We need the holder for the objective and mirror that send a glass circle's lines to a dividing head's screen. Measure out from the spindle's axis and back from the rear face of the bridge on which it stands; that face reaches 88 mm out. Two M4 screws stand 8 mm out of it, 82.5 mm from the axis and 9 mm to each side of the middle. The circle, 144 mm across, turns at 4 to 10 mm, and its 92 mm hub flange ends at 20 mm. The lines are read at 66 mm radius. The objective has a 6 mm nose, then 14 mm of RMS thread (20.32 x 0.706 mm), and focuses with its nose 5 mm behind the glass. A 14 mm rod mirror, at 43 to 70 mm, turns the light outward at 50 mm; it has a flat for a set screw at 61 to 69 mm. A wall stands at 73 mm. Ten seconds of arc is 0.0032 mm at the lines, so settings must hold. The room is closed. Build 200 a year.

A sideways shift of 0.0032 mm between lens and circle reads as about ten seconds, so lens and mirror share one solid block. It is milled from aluminium and black anodised against stray light.

An 11 mm leg stands on the bridge and passes 5 mm outside the glass rim. The body, 30 mm wide, begins 13 mm behind the glass. It stops at 53 mm radius, 7 mm outside the hub's flange. Two M4 holes in the leg's foot take screws from the bridge's front.

The objective's thread and the mirror's 14 mm bore are cut on one axis, straight through. In focus the lens fills 12 mm of the 14 mm thread, so there is 2 mm left to screw in. One side screw then locks the lens, and another bears on the mirror to keep its angle. An 18 mm hole lets the light out. The body ends at 70 mm, 3 mm from the wall.

The model, in CadQuery:

```python
"""Reader. Stands on the bridge, straddles the glass circle and holds objective and mirror in line.

The spindle's axis is the z axis, and the bridge's rear face lies at z = 64.
"""

import cadquery as cq

PITCH = {3: 0.5, 4: 0.7, 5: 0.8, 6: 1, 8: 1.25, 10: 1.5, 12: 1.75, 16: 2}
FRONT_BOSS = 42
GLASS_T = 6
GLASS_Y = 68
HOOD_Y = 114
READ_R = 66
OPTIC_D = 14
BRIDGE_HALF = 88
BRIDGE_T = 22
BAR_IN = 53
BAR_B = 30
BAR_SCREWS = (-9, 9)
FOOT_IN = 77
BRIDGE_END = FRONT_BOSS + BRIDGE_T
GLASS_END = GLASS_Y + GLASS_T
LENS_AT = GLASS_END + 5
FOCUS_THREAD = (20.32, 0.706, 14)
MIRROR_L = 20
READER_GAP, READER_END, READER_SETS = LENS_AT + 8, HOOD_Y + MIRROR_L, (LENS_AT + 14, HOOD_Y + 15)


def tapped(d, depth, pitch=None):
    """A blind thread above z = 0, with its core hole two and a half pitches deeper."""
    pitch = pitch or PITCH[d]
    core = cq.Workplane("XY").circle((d - pitch) / 2).extrude(depth + 2.5 * pitch)
    return cq.Workplane("XY").circle(d / 2).extrude(depth).union(core)


READER_SCREWS = [(-(BRIDGE_HALF + FOOT_IN) / 2, y) for y in BAR_SCREWS]

d, pitch, long = FOCUS_THREAD

body = (
    cq.Workplane("XZ")
    .polyline([
        (-BRIDGE_HALF, BRIDGE_END),
        (-FOOT_IN, BRIDGE_END),
        (-FOOT_IN, READER_GAP),
        (-BAR_IN, READER_GAP),
        (-BAR_IN, READER_END),
        (-BRIDGE_HALF, READER_END),
    ])
    .close()
    .extrude(BAR_B / 2, both=True)
)

optic = (
    cq.Workplane("XY", origin=(-READ_R, 0, READER_GAP))
    .circle(OPTIC_D / 2)
    .extrude(READER_END - READER_GAP)
)
window = (
    cq.Workplane("YZ", origin=(-BRIDGE_HALF, 0, HOOD_Y))
    .circle(9)
    .extrude(BRIDGE_HALF - READ_R)
)
sets = (
    cq.Workplane("XZ", origin=(0, -BAR_B / 2, 0))
    .pushPoints([(-READ_R, z) for z in READER_SETS])
    .circle(2)
    .extrude(-BAR_B / 2)
)

body = (
    body
    .cut(tapped(d, long, pitch).translate((-READ_R, 0, READER_GAP)))
    .cut(optic)
    .cut(window)
    .cut(sets)
)
for x, y in READER_SCREWS:
    body = body.cut(tapped(4, 10).translate((x, y, BRIDGE_END)))

result = body
```
